- Closes a motor slot over its coil side after winding, so that no wire can reach the mouth or touch the tooth tips.
- Radii from the motor's axis. The slot is lined with paper on both walls; between the liners it is 4.9 wide at radius 33.9 and 5.55 at 36.4.
- At 36.4 it meets the undersides of the tooth tips, which leave a mouth 2.2 wide.
- The rotor passes at radius 38.35, so nothing may come out of the mouth.
- The steel is 65 long, and the liners stand 3 mm beyond each end.
- It is slid in from one end against packed wire, then varnished. Windings reach 155 °C.
- 480,000 a year, 24 to a motor.

A flat strip would leave a seam at each edge, where a wire could creep past to the steel. This one is a channel: its web lies under the tooth tips, and two 2.5 mm legs lap inside the liners.

The web is 5.35 wide across its rounded corners, over a 2.2 mouth, so it reaches 1.6 mm under the tooth tip at each side and cannot be pushed through towards the rotor. It is 71 long, like the liners, so the overlap runs past both ends of the steel.

Aramid paper bears 155 °C and takes varnish. At 0.35 mm it is stiff enough to slide in endways. The strips are cut on a steel-rule die and folded hot, with 0.7 mm outer corner radii that do not crack the paper.

CAD program (FreeCAD, mm):

```python
"""Slot wedge."""

import math
import FreeCAD as App
import Part
from FreeCAD import Vector

STACK = 65
STATOR_SLOTS = 24
TOOTH_W = 3.5
SLOT_TOP_R = 36.4
LINER_T, WEDGE_T, WEDGE_LAP, CUFF = 0.25, 0.35, 2.5, 3


def tapered_slot(count, tooth, foot, top):
    """Corners of a slot between parallel teeth: up one wall, across its top and down the other."""
    half_pitch = math.pi / count
    return [(x, side * (x * math.sin(half_pitch) - tooth / 2) / math.cos(half_pitch)) for x, side in ((foot, -1), (top, -1), (top, 1), (foot, 1))]


def slot_corners(inset, foot, top):
    return tapered_slot(STATOR_SLOTS, TOOTH_W + 2 * inset, foot, top)


def fillet_corners(shape, x, radius):
    """Round the two lengthwise edges at the given x."""
    edges = [e for e in shape.Edges if e.Length > STACK and abs(e.CenterOfMass.x - x) < 1e-3]
    return shape.makeFillet(radius, edges)


WEDGE_FOOT = SLOT_TOP_R - WEDGE_LAP
WEDGE_CORNERS = slot_corners(LINER_T, WEDGE_FOOT, SLOT_TOP_R)
# The ends of the wedge are square to the slot walls
INNER_CORNERS = slot_corners(LINER_T + WEDGE_T, WEDGE_FOOT + WEDGE_T * math.sin(math.pi / STATOR_SLOTS), SLOT_TOP_R - WEDGE_T)

points = [Vector(x, y, -CUFF) for x, y in WEDGE_CORNERS + INNER_CORNERS[::-1]]
profile = Part.Face(Part.makePolygon(points + points[:1]))
wedge = profile.extrude(Vector(0, 0, STACK + 2 * CUFF))
wedge = fillet_corners(wedge, SLOT_TOP_R, 2 * WEDGE_T)
wedge = fillet_corners(wedge, SLOT_TOP_R - WEDGE_T, WEDGE_T)

result = wedge
Part.show(result)
```
